Close the underside of a rail cart's hull against splashes and fingers, but let water out. Heights are from the floor, y runs from the front face of the control panel, x from the centre line.

- Pipe tops are at 90; nothing may hang lower.
- Side plates: outer faces at x ±200, lower edges at 98. Each has M5 threaded inserts at y 205, 385 and 545, 108 high, with heads 1 proud.
- Outside the plates, bearings fill y 45 to 135 and 603 to 693. A sensor bracket comes down to 120 at y 306.
- The hose reel turns down to 98.5.
- Two chains, 12 wide at x -55 and -181, dip to 93 near y 648.
- A cross tube at the near end has its underside at 108. Arms under it come down to 98, from x ±160 outwards. A motor floor starts at y 765. From y 696 the hull narrows in a half round of radius 200.

It carries only its own weight and comes off for service. 150 a year.

Between the reel at 98.5 and the pipes at 90 there is room for a flat sheet and little else. I use 2 mm S235 with its underside at 94. The chains dip 1 below that, so each gets a window of 20 × 72. Left open, these windows wouldn't keep fingers out: they are 20 wide, and a running chain stands 1 out of each. So each has a guard centred under it: a 1 mm steel strip, 32 wide and 100 long, with its ends stepped up by 2 and spot-welded to the sheet. Its middle lies from 91 to 92, 1 clear of both chain and pipe tops, and water leaves by the 2 mm gaps along its sides.

Side lips fold up over the insert heads and take six M5 screws from outside, where a worker can reach them. They run only from y 182 to 570, between the bearings, and stop at 118, under the sensor bracket. The two ends fold up to 107, to close the gaps at cross tube and motor floor and to stiffen the sheet. They are 300 wide, so that the near one fits between the arms. The far corners taper by 20 over 60, to stay inside the half round.

Eight 8 mm holes drain it. It is laser-cut, brushed and folded on the brake, gets its two guards and is powder coated.

CAD program (FreeCAD, mm):

```python
"""Belly pan. Flat; its ends turn up to the near sill and the motor plate, its lips lie on the rivet nuts, and a strip guards each chain's window from below."""

import FreeCAD as App
import Part
from FreeCAD import Vector
import math

X, Y, Z = Vector(1, 0, 0), Vector(0, 1, 0), Vector(0, 0, 1)
THIN = 2
EDGE_BREAK = 0.3  # on the cut edges; the pan is too large to tumble and is brushed
CLEAR = {3: 3.4, 4: 4.5, 5: 5.5, 6: 6.6, 8: 9, 10: 11, 12: 13}  # ISO 273 clearance holes
RIVET_NUT = {5: (7, 10, 1, 9.8, 5.5), 6: (9, 13, 1.5, 11.2, 6.5)}  # hole, head, its thickness, length behind the face as set, thread
FAR_Y = 648  # driven axle
HULL_X = 200
PAN_Z, PAN_Y, PAN_LIP_Y, PAN_LIP_Z, PAN_END_W, PAN_END_Z = 94, (4, 762), (182, 570), 118, 300, 107  # closes the hull from below
PAN_SCREW_Y, PAN_SCREW_Z, PAN_DRAINS = (205, 385, 545), 108, (8, 240, 210)  # drains: size and spacing
PAN_WINDOW, PAN_WINDOW_Y, PAN_TAPER = (20, 72), FAR_Y + 4, (60, 20)  # the chains dip into windows; the far corners follow the nose
GUARD_L, GUARD_W, GUARD_T, GUARD_STEP = 100, 32, 1, 2  # strips under the windows keep fingers off the chains; they are small enough to tumble
DRIVE_X = -55
REEL_CHAIN_X = -181


def polygon(points):
    """A flat face, by its corners."""
    return Part.Face(Part.makePolygon(points + points[:1]))


def folded(corners, thickness):
    """The section of sheet bent up at both ends, by the four corners of its middle line."""
    a, b, c, d = corners
    along, up = (c - b).normalize(), (a - b).normalize()
    middle = 1.5 * thickness
    first, second = b + (along + up) * middle, c + (up - along) * middle  # centres of the bends
    sides = []
    for radius in (thickness, 2 * thickness):
        shift, slant = along * (radius - middle), radius * math.sqrt(0.5)
        sides.append([
            a - shift,
            first - along * radius, first - (along + up) * slant, first - up * radius,
            second - up * radius, second + (along - up) * slant, second + along * radius,
            d + shift,
        ])
    inner, outer = sides[0], sides[1][::-1]
    edges = []
    for p, following in ((inner, outer), (outer, inner)):
        edges += [
            Part.LineSegment(p[0], p[1]).toShape(),
            Part.Arc(p[1], p[2], p[3]).toShape(),
            Part.LineSegment(p[3], p[4]).toShape(),
            Part.Arc(p[4], p[5], p[6]).toShape(),
            Part.LineSegment(p[6], p[7]).toShape(),
            Part.LineSegment(p[7], following[0]).toShape(),
        ]
    return Part.Face(Part.Wire(edges))


def break_edges(sheet, thickness, size):
    """Breaks the outline on both faces of a sheet; size 0 leaves it as the laser cuts it."""
    if not size:
        return sheet
    faces = [face for face in sheet.Faces if 2 * face.Area > thickness * sum(edge.Length for edge in face.Edges)]
    edges = [edge for face in faces for edge in face.Edges]
    return sheet.makeChamfer(size, [edge for edge in edges if sum(edge.isSame(other) for other in edges) == 1])


PAN_HOLES = [(y, PAN_SCREW_Z) for y in PAN_SCREW_Y]
edge_break = EDGE_BREAK

floor, lip = PAN_Z + THIN / 2, HULL_X + RIVET_NUT[5][2] + THIN / 2
near, far = PAN_Y[0] + THIN / 2, PAN_Y[1] - THIN / 2

wide, start, end = lip - 1.5 * THIN, near + 1.5 * THIN, far - 1.5 * THIN
half = [(wide, start), (wide, end - PAN_TAPER[0]), (wide - PAN_TAPER[1], end)]
outline = half + [(-x, y) for x, y in reversed(half)]
pan = polygon([Vector(x, y, PAN_Z) for x, y in outline]).extrude(Z * THIN)
pan = break_edges(pan, THIN, edge_break)

section = [(near, PAN_END_Z), (near, floor), (far, floor), (far, PAN_END_Z)]
ends = folded([Vector(-PAN_END_W / 2, y, z) for y, z in section], THIN).extrude(X * PAN_END_W)
pan = pan.fuse(break_edges(ends, THIN, edge_break)).removeSplitter()

trough = [(-lip, PAN_LIP_Z), (-lip, floor), (lip, floor), (lip, PAN_LIP_Z)]
lips = folded([Vector(x, PAN_LIP_Y[0], z) for x, z in trough], THIN).extrude(Y * (PAN_LIP_Y[1] - PAN_LIP_Y[0]))
pan = pan.fuse(break_edges(lips, THIN, edge_break)).removeSplitter()

for y, z in PAN_HOLES:
    pan = pan.cut(Part.makeCylinder(CLEAR[5] / 2, 2 * HULL_X + 20, Vector(-HULL_X - 10, y, z), X))

size, step_x, step_y = PAN_DRAINS
openings = [
    Part.makeCylinder(size / 2, THIN, Vector(i * step_x, sum(PAN_Y) / 2 + j * step_y, PAN_Z))
    for i in (-0.5, 0.5)
    for j in (-1.5, -0.5, 0.5, 1.5)
]
for x in (DRIVE_X, REEL_CHAIN_X):
    corner = Vector(x - PAN_WINDOW[0] / 2, PAN_WINDOW_Y - PAN_WINDOW[1] / 2, PAN_Z)
    window = Part.makeBox(PAN_WINDOW[0], PAN_WINDOW[1], THIN, corner)
    openings.append(window.makeFillet(4, [edge for edge in window.Edges if edge.BoundBox.ZLength > THIN / 2]))
pan = pan.cut(Part.makeCompound(openings)).removeSplitter()
if edge_break:
    rims = []
    for opening in openings:
        box = opening.BoundBox
        box.enlarge(0.1)
        rims += [edge for edge in pan.Edges if edge.BoundBox.ZLength < 0.1 and box.isInside(edge.CenterOfMass)]
    pan = pan.makeChamfer(edge_break, rims)

tail, foot = GUARD_L / 2, PAN_WINDOW[1] / 2
strip = [(-tail, PAN_Z), (-foot - GUARD_STEP, PAN_Z), (-foot, PAN_Z - GUARD_STEP)]  # upper face of a guard; its small bends are drawn sharp
strip += [(-y, z) for y, z in reversed(strip)]
profile = [(y, z - GUARD_T) for y, z in strip] + strip[::-1]
for x in (DRIVE_X, REEL_CHAIN_X):
    guard = polygon([Vector(x - GUARD_W / 2, PAN_WINDOW_Y + y, z) for y, z in profile]).extrude(X * GUARD_W)
    pan = pan.fuse(guard)  # spot-welded by its ends

result = pan.removeSplitter()
Part.show(result)
```
